- Job: one of a pair of supports that hold a link's pivot pin on the lifting frame of a pallet truck.
- Datum: the pin's axis. The pin is 20 mm in diameter.
- The frame's flat back plate, of weldable steel, lies parallel to the pin, 28 mm from its axis.
- The partner support stands 33 mm away along the pin, centre to centre. A gap of 21 mm between the two must stay free for the link.
- Load: the link pushes with up to 6 kN, shared by the pair. Its direction swings 22° to either side of the plate's normal.
- The pin is pressed into one support of each pair and must line up with the other.
- Indoor use, dry.
- Quantity: 800 a year.

Each lug takes 3 kN, mostly pushing it against the plate, so a flat piece welded on edge is enough. It is laser cut from 12 mm S355, which leaves exactly the 21 mm gap at 33 mm spacing.

The outline is a 20 mm radius round the pin that widens in straight flanks to a 64 mm foot. That leaves 10 mm of steel round the hole and gives a long weld against the sideways part of the load. Pressure on the pin is 3000/(20 × 12) = 12.5 MPa.

The 20 mm hole is reamed after welding, through both lugs in one pass. Holes finished beforehand would move with the weld, and the pin would bind. The steel is powder coated with the frame, with the hole masked.

CAD program (build123d, mm):

```python
"""Frame lug."""

import math
from collections import namedtuple
from build123d import *

BACK_Y = -26
BACK_T = 8
BACK_IN = BACK_Y - BACK_T
PIVOT_Y = -62
LUG_T = 12
X = Vector(1, 0, 0)
PITCH = {3: 0.5, 4: 0.7, 5: 0.8, 6: 1, 8: 1.25, 10: 1.5, 12: 1.75, 16: 2}
Bore = namedtuple("Bore", "at along d depth kind blind sink pitch", defaults=("drill", False, 0, 0))  # kind: drill, tap or ream


def polar(r, angle):
    return r * math.cos(math.radians(angle)), r * math.sin(math.radians(angle))


def lever(discs, holes=(), plane=Plane.YZ):
    """The outline that wraps discs (x, y, r), given anticlockwise; r = 0 is a corner."""
    spans = []
    for (x0, y0, r0), (x1, y1, r1) in zip(discs, discs[1:] + discs[:1]):
        normal = math.degrees(math.atan2(y1 - y0, x1 - x0) - math.acos((r0 - r1) / math.hypot(x1 - x0, y1 - y0)))
        spans.append((Vector(x0, y0) + Vector(polar(r0, normal)), Vector(x1, y1) + Vector(polar(r1, normal)), normal))
    with BuildSketch() as sketch:
        with BuildLine():
            for (x, y, r), before, after in zip(discs, spans[-1:] + spans[:-1], spans):
                Line(after[0], after[1])
                if r:
                    ThreePointArc(before[1], Vector(x, y) + Vector(polar(r, before[2] + (after[2] - before[2]) % 360 / 2)), after[0])
        make_face()
        for x, y, d in holes:
            with Locations((x, y)):
                Circle(d / 2, mode=Mode.SUBTRACT)
    return plane * sketch.sketch


def core(hole):
    """Diameter and depth of the drill that makes a hole."""
    if hole.kind == "tap":
        pitch = hole.pitch or PITCH[hole.d]
        return round((hole.d - pitch) * 10 + 0.01) / 10, hole.depth + 3 * pitch * hole.blind
    return (hole.d - 0.2, hole.depth + 0.5 * hole.blind) if hole.kind == "ream" else (hole.d, hole.depth)


def bore(holes, above=0):
    """Cuts machined holes: blind ones end in the drill's point. On a hollow face the cut begins above the mouth."""
    tools = []
    for hole in holes:
        r, (d, deep) = hole.d / 2, core(hole)
        mouth = [(hole.sink / 2, 0), (r, hole.sink / 2 - r)] if hole.sink else [(r, -above)]
        floor = [(d / 2, hole.depth)] * (d < hole.d) + [(d / 2, deep)] * (deep > hole.depth) + [(0, deep + 0.3 * d)] if hole.blind else [(0, hole.depth)]
        section = Face(Wire.make_polygon([(a, 0, b) for a, b in [(0, -above), *mouth, (r, hole.depth), *floor]]))
        tools.append(Plane(hole.at, z_dir=hole.along) * Solid.revolve(section, 360, Axis.Z))
    add(tools, mode=Mode.SUBTRACT)


def across(spots, thickness, d, kind="drill", **more):
    """Holes along x, through a plate that lies about x = 0."""
    return [Bore((thickness / 2, y, z), -X, d, thickness, kind, **more) for y, z in spots]


LUG_HOLES = across([(0, 0)], LUG_T, 20, "ream")

reach = BACK_IN - PIVOT_Y
with BuildPart() as lug:
    extrude(lever([(0, 0, 20), (reach, -32, 0), (reach, 32, 0)]), LUG_T / 2, both=True)
    bore(LUG_HOLES)

result = lug.part
```
